Sliding 134 mm in and out of a benchtop press, this part carries a microplate's nest, with 200 N pressing down at x 0, y 58.5 when shut. From the back of the drawer's front plate (y 0, running inward) and its own top surface (z 0), two rails underneath take M3 screws at x ±50, y 46, 106, 166 and 206, and a rack at x 11.5, y 108, 156 and 204; posts on top are screwed from below at x ±70.5, y 84.5 and 135, in pairs 9.6 apart, and the nest at x ±40, y 10.5. The front plate rides on M3 shoulder screws at x ±42 and ±58, z 29; a stop screw and a magnet meet it at x 23, y 234 and 237, and two optical sensors, one for each end of the stroke, at x −29, y 228; walls stand at x ±79.5, a deck at z −13, and 1,500 are needed yearly. The drawer's front is fixed to its plate by screws put in through this part at x ±58, z 15 and 43. With the drawer open, a hex key reaches the drive motor's screws from above at x −20.5 and 10.5, y 188.5 and 219.5. The front's lead runs underneath in clips, on M3 screws at x −70, y 26, 121 and 198, and is tied up with an earth wire at x −48, y 222.5, z 17; an M4 earth stud is pressed in at x −60, y 176.

Rails, rack and front plate all need threads in this part, and it must stay flat between the rails. 3 mm DC01 does both. Suppose all 200 N acted midway between the rails, over a strip 75 mm wide: 200 × 100 / 4 / (75 × 3² / 6) = 44 MPa, well below yield.

It is laser cut, bent and powder coated, with the threads and a bare land 10 mm across round the earth stud, on top, masked: paint there would break the earth. The post holes and the clips' threads come within 1.2 and 2 mm of the side bends, which would pull them out of round, so these are drilled and tapped after bending. Side flanges 10 mm deep stiffen it lengthwise and end 3 mm above the deck. At 156 mm overall it clears each wall by 1.5 mm. The front turns up 56 mm to carry the shoulder screws.

At the rear a narrower tongue carries two small lugs bent down. One is the end stop, whose two faces meet the screw and the magnet. The other is a vane for the sensors. Both are cut from the same blank, so stops and sensing keep their distance from the rail holes without adjustment.

The model, in CadQuery:

```python
"""Tray. The brief's y 0 is y -176 here, and its z 0 is z 105."""

import math

import cadquery as cq

PLATE_T = 3
FRONT_TOP = 161.5
FRONT_BACK = -173
TRAY_Z, TRAY_HALF, TRAY_SIDE, TRAY_R, TRAY_STEP, TRAY_END = 105, 78, 10, 1.5, 42, 61
TRAY_UNDER = TRAY_Z - PLATE_T
TRAY_SLOTS = (-137, -68)
FLOAT_Z = 134
FRONT_SCREWS = [(x, FLOAT_Z + z) for x in (58, -58) for z in (-14, 14)]
FLOAT_GUIDES, FLOAT_STOPS = ([(s * x, FLOAT_Z) for s in (1, -1)] for x in (42, 58))
UPRIGHT_X = 70.5
UPRIGHT_Y = -91.5
GUARD_POST_Y = -41
UPRIGHT_PITCH = 9.6
UPRIGHTS = [(s * UPRIGHT_X, y) for y in (UPRIGHT_Y, GUARD_POST_Y) for s in (1, -1)]
UPRIGHT_SCREWS = [(x, y + s * UPRIGHT_PITCH / 2) for x, y in UPRIGHTS for s in (1, -1)]
CARRIER_SCREWS = [(x, -165.5) for x in (40, -40)]
RAIL_X = 50
RAIL_Y = -50
RAIL_SCREWS = [(x, RAIL_Y + y) for x in (RAIL_X, -RAIL_X) for y in (-80, -20, 40, 80)]
MODULE = 1
TEETH = 20
PITCH_R = MODULE * TEETH / 2
PINION_X = -5
PINION_Y = 28
RACK_X = PINION_X + PITCH_R
RACK_SCREWS = [(6.5, y) for y in (-96, -48, 0)]
RACK_TAPS = [(RACK_X + x, PINION_Y + y) for x, y in RACK_SCREWS]
NEMA_HOLES = [(x, y) for x in (15.5, -15.5) for y in (15.5, -15.5)]  # NEMA 17
MOTOR_SCREWS = [(PINION_X + x, PINION_Y + y) for x, y in NEMA_HOLES]
STOP_X = 23
VANE_X = -29
VANE_Y = 52
LEAD_X = -64
LEAD_CLIPS = (-150, -55, 22)
LOOP_X = -48
LOOP_Z = 122
CLIP_REACH = 6
TRAY_STUD = (-60, 0)
LEFT, BACK, FRONT, UP, DOWN = (-1, 0, 0), (0, 1, 0), (0, -1, 0), (0, 0, 1), (0, 0, -1)


def block(xs, ys, zs):
    center = tuple(sum(v) / 2 for v in (xs, ys, zs))
    return cq.Workplane(origin=center).box(*(abs(b - a) for a, b in (xs, ys, zs)))


def flange(corner, out, up, width, height, t, r):
    """A square bend and its leg; corner is the middle of the outside corner line."""
    plane = cq.Plane(corner, out, cq.Vector(*out).cross(cq.Vector(*up)))
    c = r + t
    h = math.sqrt(0.5)
    return (
        cq.Workplane(plane)
        .moveTo(-c, 0)
        .threePointArc((-c + c * h, c - c * h), (0, c))
        .lineTo(0, height)
        .lineTo(-t, height)
        .lineTo(-t, c)
        .threePointArc((-c + r * h, c - r * h), (-c, t))
        .close()
        .extrude(width / 2, both=True)
    )


t, r, step = PLATE_T, TRAY_R, TRAY_STEP
edge, start = TRAY_HALF - t - r, FRONT_BACK + r

tray = block((-edge, edge), (start, step), (TRAY_UNDER, TRAY_Z)).union(
    block((VANE_X + t / 2 + r, STOP_X + 12), (step, TRAY_END - t - r), (TRAY_UNDER, TRAY_Z))
)
for s in (1, -1):
    tray = tray.union(
        flange((s * TRAY_HALF, (start + step) / 2, TRAY_Z), (s, 0, 0), DOWN, step - start, TRAY_SIDE, t, r)
    )
    for y in TRAY_SLOTS:  # slots run through the bend
        tray = tray.cut(block((s * edge, s * TRAY_HALF), (y - 8, y + 8), (TRAY_Z - t - r, TRAY_Z)))

tray = (
    tray
    .union(flange((0, FRONT_BACK - t, TRAY_UNDER), FRONT, UP, 2 * edge - 4, FRONT_TOP - 3.5 - TRAY_UNDER, t, r))
    .union(flange((STOP_X, TRAY_END, TRAY_Z), BACK, DOWN, 12, 12, t, r))  # end stop
    .union(flange((VANE_X - t / 2, VANE_Y, TRAY_Z), LEFT, DOWN, 9, TRAY_SIDE, t, r))  # vane for the position sensors
)

tray = (
    tray
    .copyWorkplane(cq.Workplane("XZ", origin=(0, FRONT_BACK, 0)))
    .pushPoints(FRONT_SCREWS)
    .circle(8 / 2)
    .cutBlind(t)
    .pushPoints(FLOAT_GUIDES + FLOAT_STOPS)
    .circle(3 / 2)
    .cutBlind(t)
)

tray = (
    tray
    .copyWorkplane(cq.Workplane("XY", origin=(0, 0, TRAY_Z)))
    .pushPoints(RAIL_SCREWS + RACK_TAPS + [(LEAD_X - CLIP_REACH, y) for y in LEAD_CLIPS])
    .circle(3 / 2)
    .cutBlind(-t)
    .pushPoints(UPRIGHT_SCREWS + CARRIER_SCREWS)
    .circle(3.6 / 2)
    .cutBlind(-t)
    .pushPoints(MOTOR_SCREWS)  # for the hex key to the drive motor's screws
    .circle(4.5 / 2)
    .cutBlind(-t)
    .pushPoints([TRAY_STUD])
    .circle(4 / 2)
    .cutBlind(-t)
)

# tie point for the front's lead and the earth wire
tray = tray.union(
    flange((LOOP_X, step + r + t, TRAY_UNDER), BACK, UP, 12, LOOP_Z + 8 - TRAY_UNDER, t, r)
)
for z in (3, -3):
    tray = tray.cut(cq.Workplane(origin=(LOOP_X, step + r + t / 2, LOOP_Z + z)).box(5, t, 3))

result = tray
```
